A mains battery charger is built on a board of 190 x 84 mm, which stands over the earthed steel floor of its case. Solder joints under the board carry mains, with switching peaks below 900 V, and screw heads reach down to 6.4 mm above the floor. Design a barrier on the floor that keeps them from it, even if a wire end or a loose screw gets underneath.

From one corner of the board, six round standoffs of 4.2 mm stand at 5, 95 and 185 mm along its length and at 5 and 79 mm across. They are already in the floor when the barrier goes in, and they are earthed.

Around the board the floor is free for 2.8 mm towards the bulkhead, 5.2 mm towards the rear panel, and 3.1 mm towards the side wall, where the bend begins. The air there may reach 55 °C, and the material mustn't feed a fire. We need 2,000 a year.

Only a thin sheet is needed, since nothing loads it and the height above it should stay free as air. Polycarbonate film of V0 grade doesn't feed a fire and is far from softening at 55 °C. At 0.5 mm thick and a cautious 15 kV/mm it withstands 0.5 x 15 = 7.5 kV, against 900 V.

The film is 194 x 88 mm, so it reaches 2 mm past the board on every side. That covers the board's edge even if the film is laid slightly off, and it still fits the 2.8 mm left to the bulkhead and stays off the bend at the side. The corners are rounded to 3 mm.

Six 5 mm holes drop over the standoffs with 0.4 mm to spare all round. The narrow ring of floor they leave bare is earthed, as is the standoff beside it. Between hole and film edge 4.5 mm remain, enough for a steel-rule die to cut cleanly. Tape holds the film down.

The part in build123d (millimetres):

```python
"""Insulator."""

from build123d import *

T = 1.2
FILM = 0.5
PCB_L = 190
PCB_W = 84
PCB_HOLES = [(x, y) for x in (5, PCB_L / 2, PCB_L - 5) for y in (5, PCB_W - 5)]
DOWN = (Align.CENTER, Align.CENTER, Align.MAX)
CUT = Mode.SUBTRACT


def seats(points, z=0, on=Location()):
    return [on * Pos(x, y, z) for x, y in points]


def pierce(places, d, depth=T):
    with Locations(*places):
        Cylinder(d / 2, depth, align=DOWN, mode=CUT)


with BuildPart() as p:
    with BuildSketch(), Locations((PCB_L / 2, PCB_W / 2)):
        RectangleRounded(PCB_L + 4, PCB_W + 4, 3)
    extrude(amount=FILM)
    pierce(seats(PCB_HOLES, FILM), 5)

result = p.part
```
